A blue badge fills a window in the chest of a white toy figure, across the seam between its two body halves, and must withstand a child's thumb without falling in or out. Measured from the seam and from the floor, the window is a trapezium: 4.6 mm to each side at 112.6 mm height, 10.4 mm at 126.1 mm. Its lower corners are rounded by 4 mm and its upper ones by 1 mm, and its top edge rises to 126.4 mm at the seam. The chest's outer face stands 36.9 mm forward of the body's axis at 114 mm height and 33 mm at 124 mm. The inner face of the wall round the window stands at 34.65 mm at 111 mm and 30.35 mm at 123 mm. Behind it each half has two ribs that end 6 mm from the seam, with front edges at 31.2 mm forward (height 114.6) and 27.6 mm (height 122.5). The halves close sideways, and 100,000 a year are needed.

The badge sits on the seam, so the closing halves can trap it and no screw or glue is needed. A flange 1.1 mm thick lies behind the wall and reaches 2 to 3 mm past the window at the sides. It stops the badge from being pulled out, and the ribs behind it stop it from being pushed in.

The front follows the curve of the chest and stands 0.3 mm proud, which hides small steps between the two halves. The plug's sides lean by 1 degree and leave a gap of about 0.2 mm by the time they reach the outer face.

From the flange's back to the front face the plug would be over 4 mm thick and would show a sink mark. A pocket from behind leaves a front wall of 1.8 mm. It is moulded in blue ABS, drawn forward, so the colour needs no paint and the parting line stays hidden along the flange.

The pocket reaches up to 124.7 mm height, which leaves about 1.5 mm of wall above it. If it stopped at 123.2 mm, the plug would stay solid above it, about 3 mm high and over 4 mm deep, and would show a sink mark there.

The part in CadQuery (millimetres):

```python
"""Chest badge, drawn in its place in the figure: X forward from the body's axis, Y up from the floor, Z from the seam to the figure's right."""

import math
import cadquery as cq

DRAFT = 1
WALL = 1.25
TORSO_ROWS = [(80.4, -42.1, 42.2, 42.8), (97, -40.4, 39.4, 42), (111, -37.6, 35.9, 40.4), (123, -34.6, 31.6, 38), (135, -31, 26, 35)]
CHEST_ROWS = [(98, -30, 37.8, 38), (106, -30, 38, 36), (114, -30, 36.9, 35), (124, -30, 33, 35), (133, -30, 28.6, 35)]
TORSO_FULL = 2.05


def polar(r, angle):
    return r * math.cos(math.radians(angle)), r * math.sin(math.radians(angle))


def outline(*corners):
    """A wire through corners (x, y) or (x, y, radius)."""
    wire = cq.Wire.makePolygon([cq.Vector(c[0], c[1], 0) for c in corners], close=True)
    for x, y, r in (c for c in corners if len(c) > 2):
        wire = wire.fillet2D(r, [min(wire.Vertices(), key=lambda v: math.hypot(v.X - x, v.Y - y))])
    return wire


def both(*corners):
    """The corners of a right half, and their mirror images about the Y axis."""
    return [*corners, *((-c[0], *c[1:]) for c in corners[::-1] if c[0])]


def prism(wire, x0, x1, draft=0):
    """An outline seen from the front, extruded from x0 forward to x1; it narrows on the way by the draft."""
    plane = cq.Plane(origin=(x0, 0, 0), xDir=(0, 0, -1), normal=(1, 0, 0))  # its own axes run across, up and forward
    return cq.Workplane(plane).newObject([wire.moved(plane.location)]).toPending().extrude(x1 - x0, taper=draft)


def oval(back, front, low, top, centre, full, chin):
    """Points round a full oval."""
    points = []
    for k in range(28):
        c, s = polar(1, 250 + k * 360 / 28)
        n = chin if c > 0 > s else full
        r = (abs(c) ** n + abs(s) ** n) ** (-1 / n)
        points.append((centre[0] + r * abs(c) * ((front if c > 0 else back) - centre[0]), centre[1] + r * abs(s) * ((top if s > 0 else low) - centre[1])))
    return points


def ring(points):
    edge = cq.Edge.makeSpline([cq.Vector(*p) for p in points], periodic=True, parameters=list(range(len(points) + 1)))
    return cq.Wire.assembleEdges([edge])


def trunk(depth=0, rows=TORSO_ROWS):
    """The torso, so much under its surface."""
    rings = [ring([(x, y, z) for x, z in oval(back + depth, front - depth, depth - half, half - depth, (0, 0), TORSO_FULL, TORSO_FULL)]) for y, back, front, half in rows]
    return cq.Workplane(obj=cq.Solid.makeLoft(rings))


def chest_outline(by=0):
    wire = outline(*both((4.6, 112.6, 4), (10.4, 126.1, 1), (0, 126.4)))
    return wire.offset2D(by)[0] if by else wire


plug = prism(chest_outline(-0.04), 24, 42, DRAFT).intersect(trunk(-0.3, CHEST_ROWS))

pocket = prism(outline(*both((3.5, 114, 2.5), (8.3, 124.7))), 24, 42, DRAFT)  # its top leaves a wall of about 1.5, too thin to sink
pocket = pocket.intersect(trunk(1.5, CHEST_ROWS))

flange = prism(outline(*both((7, 111.2, 3), (11.6, 124, 1))), 20, 50).intersect(trunk(WALL + 0.15))

badge = plug.union(flange).cut(trunk(WALL + 1.25)).cut(pocket)

result = badge
```
